- Number: 24 a year, a pair in each arm.
- Job: side wall of a short box arm that carries a torch head in front of a slide.
- Datum: the head's mounting face at x 0, the arm's underside at z 0; x runs back to the slide.
- Rear: a flange at x 316, 395 high, welded on. A valve panel is screwed to its front from z 340 upward.
- Front: two 25 mm square cross bars at z 28 and 227.5 take the head. They are welded between the sides and then milled to x 0.
- Top: a removable cover between the sides, its upper face at z 245. Floor plate welded in near the bottom.
- Load: 43 kg, centred 200 in front of the mounting face.
- Sparks from below.

At the flange the head's moment is 43 × 9.81 × 0.516 = 218 N m. Two walls 5 mm thick and 330 high have a modulus of 2 × 5 × 330² / 6 = 181,500 mm³, so the stress is about 1 MPa. Stiffness and weldability set the wall, and 5 mm S235 plate gives both.

The laser cuts the profile in one pass. The bottom is straight. The front is 245 mm high, level with the cover. Toward the rear the top edge slopes up to 330 mm, which lengthens the weld to the flange where the moment is greatest and stops 10 mm below the valve panel. The two corners of the slope are rounded by 20 mm.

The front edge starts at x 2, not 0. The cross bars stand out by those 2 mm, so the cutter that faces them after welding doesn't touch the walls. With no bends or holes, one blank serves left and right.

The part in CadQuery (millimetres):

```python
"""Arm side, drawn lying flat: x runs back from the head's mounting face, y is the height above the arm's underside (z in the brief), and z is the plate's thickness."""

import cadquery as cq

PLATE_T = 5
GUIDE_25 = dict(w=23, h=22, pitch=60, screw=6, sink=(11, 9), block=(48, 84, 40), under=5.5, holes=35, deep=8)
FACE_Y = 745
LIFT_BAR = (40, 58)
SCREW_Y = FACE_Y - LIFT_BAR[1]
SLIDE_Y = SCREW_Y - GUIDE_25["block"][2]
SLIDE_T = 19
LEVER_T = 25
MOUNT_T = 20
SPACER_T = 1


def stage(reach, front, output, link):
    """A tilt's range, the thicknesses of its output and its links, and the rear faces of its four layers, from the torch's axis."""
    w = front + output + SPACER_T + link
    return dict(reach=reach, front=front, output=output, link=link, output_w=front + output, link_w=w, lever_w=w + SPACER_T + LEVER_T, mount_w=w + 2 * SPACER_T + LEVER_T + MOUNT_T)


TILT_B = stage(55, 185, 20, 35)
ARM_H = 245
ARM_RISE = 330
ARM_FLANGE_T = 24
ARM_FRONT, ARM_BACK = TILT_B["mount_w"], SLIDE_Y - SLIDE_T - ARM_FLANGE_T
BAR_PROUD = 2
COVER_L = ARM_BACK - ARM_FRONT

result = (
    cq.Workplane("XY")
    .polyline([(BAR_PROUD, 0), (COVER_L, 0), (COVER_L, ARM_RISE), (COVER_L - 140, ARM_RISE), (COVER_L - 250, ARM_H), (BAR_PROUD, ARM_H)])
    .close()
    .extrude(PLATE_T)
    .edges("|Z and (not <X) and (not >X)")
    .fillet(20)
)
```
